Cover the belt drive along the left side of a sampler. Datum: the sampler's front left corner at the height of the deck's underside, x right, y back, z up.

The deck has an upturned flange with its outer face at x 1.5 and M3 threads at y 14 and 199, z 9. The belt's idler reaches from x 4.5 to 26.5 and up to z 36. A separate inner wall has its outer face at x 29. It has a flange from x 10 to 29 that will be welded under your part, with its top at z 66.5. Behind, a housing starts at y 215. The control box on the other side of the deck is 68 high, and the two should match.

A tower passes overhead at z 90. Hands rest on the cover; solvents get spilt. It must come off for belt service. 200 a year.

Outer side, top and front have to be closed; the inner wall and the deck close the rest, but for a slot 19 mm high under that wall, where the arm of the belt-driven tray passes. One blank of 1.5 mm DC01 steel does this with two bends: the side folds over into the top, and round into the front.

The height is 68 mm, to match the control box, and leaves 22 mm under the tower. That is less than the thickness of a hand, about 30 mm, so the moving tower can strike or trap one that rests here. No lower cover would give a hand safe room: one 40 mm high, just over the idler, would leave 50 mm, and a hand needs 100 mm to be safe from crushing. So the top carries a warning label to keep hands off while the tower moves. It is of polyester, printed on its back against solvents, 100 mm long and 25 mm wide on the 26 mm that are flat beside the bend, and is stuck on after the paint. A hand that rests here all the same can still be struck or trapped, so the designer of the tower's drive is asked to keep its push to 50 N at most, below the usual limit of 75 N for a powered guard. The top is 29 mm wide and ends flush with the inner wall, whose flange fits under it. The length of 214.7 mm leaves a 0.3 mm gap to the housing. The side's inner face is at x 1.5, where it lies flat on the deck's flange and clears the idler by 3 mm.

Top and front meet in a 0.2 mm seam that is welded. Where the two bends meet, the sheet alone would leave an open corner of 3.5 mm each way, which would let spilt solvent in: the weld fills it too, and is ground flush with both bends. The inner wall is welded on before any paint, then both are powder coated against solvents. Two 3.4 mm holes low in the side take the screws, so it lifts off when they are out.

CAD program (build123d, mm):

```python
"""Side member."""

from collections import namedtuple
from build123d import *

Row = namedtuple("Row", "points way")  # a row of screws: where the heads bear, and the way they are driven
RIGHT = (1, 0, 0)
BACK = (0, 1, 0)
UP = (0, 0, 1)
CLEAR_M3 = 3.4


def facing(at, way, x=None):
    """The place at a point whose z points along way."""
    return Location(Plane(origin=at, z_dir=way, x_dir=x or (BACK if abs(way[0]) > 0.9 else RIGHT)))


def spot(place, x=0, y=0, z=0):
    """A point of a placed piece."""
    return (place * Pos(x, y, z)).position


SHEET = 1.5
RELIEF = 2 * SHEET + 0.5  # a flange ends this far from a corner
MEMBER_W = 29
BASE_H = 68
HOUSING_Y = 215
COVER_SCREW_Z = 9
MEMBER_SCREWS = Row([(0, y, COVER_SCREW_Z) for y in (14, 199)], RIGHT)
ACROSS = {"x": (Plane.YZ, RIGHT), "y": (Plane.XZ, BACK), "z": (Plane.XY, UP)}
CUT = Mode.SUBTRACT


def prism(axis, sketch, start, end, mode=Mode.ADD, at=Pos()):
    """Extrudes a sketch along an axis; the sketch has the other two coordinates in their order."""
    plane, way = ACROSS[axis]
    faces = at * Pos(Vector(way) * start) * plane.location * sketch
    extrude(faces.faces(), amount=end - start, dir=spot(at, *way) - spot(at), mode=mode)


def outline(corners):
    """A sketch through corners (u, v), or (u, v, radius) where one is rounded."""
    with BuildSketch(mode=Mode.PRIVATE) as sketch:
        Polygon(*[c[:2] for c in corners], align=None)
        for u, v, radius in (c for c in corners if len(c) == 3):
            fillet(sketch.vertices().sort_by_distance((u, v, 0))[0], radius)
    return sketch.sketch


def block(x0, x1, y0, y1, z0, z1, mode=Mode.ADD):
    with Locations((x0, y0, z0)):
        Box(x1 - x0, y1 - y0, z1 - z0, align=Align.MIN, mode=mode)


def fold(axis, line, t, start, end, at=Pos()):
    """Sheet of thickness t along a line, on the inner side of its first bend. All bends have an inner radius of t."""
    points = [Vector(p) for p in line]
    ways = [(b - a).normalized() for a, b in zip(points, points[1:])]
    turns = [1 if a.cross(b).Z > 0 else -1 for a, b in zip(ways, ways[1:])]
    sides = [Vector(-w.Y, w.X) * turns[0] for w in ways]
    near, far = [line[0]], [points[0] + sides[0] * t]
    far = [(far[0].X, far[0].Y)]
    for point, a, b, turn in zip(points[1:], sides, sides[1:], turns):
        other = point + (a + b) * (t / (1 + a.dot(b)))
        near.append((point.X, point.Y, 2 * t if turn == turns[0] else t))
        far.append((other.X, other.Y, t if turn == turns[0] else 2 * t))
    last = points[-1] + sides[-1] * t
    prism(axis, outline([*near, line[-1], (last.X, last.Y), *far[::-1]]), start, end, at=at)


def drill(row, d, depth=8, start=0):
    """Holes along a row of screws, from start to depth under their heads."""
    with Locations(*[facing(Vector(p) + Vector(row.way) * start, tuple(row.way)) for p in row.points]):
        Cylinder(d / 2, depth - start, align=(Align.CENTER, Align.CENTER, Align.MIN), mode=CUT)


with BuildPart() as member:  # a warning label is stuck on its top after the paint
    block(0, RELIEF, 0, RELIEF, BASE_H - RELIEF, BASE_H)  # the weld that fills the corner between the bends, ground flush with both
    outer = member.edges().group_by(Axis.X)[0]
    fillet([outer.sort_by(Axis.Y)[0], outer.sort_by(Axis.Z)[-1]], 2 * SHEET)
    fold("y", [(0, 0), (0, BASE_H), (MEMBER_W, BASE_H)], SHEET, RELIEF, HOUSING_Y - 0.3)
    fold("z", [(0, 30), (0, 0), (MEMBER_W, 0)], SHEET, 0, BASE_H - RELIEF)
    block(RELIEF, MEMBER_W, 0, RELIEF, BASE_H - SHEET, BASE_H)
    block(RELIEF, MEMBER_W, 0, SHEET, BASE_H - RELIEF, BASE_H - SHEET - 0.2)
    drill(MEMBER_SCREWS, CLEAR_M3)

result = member.part
```
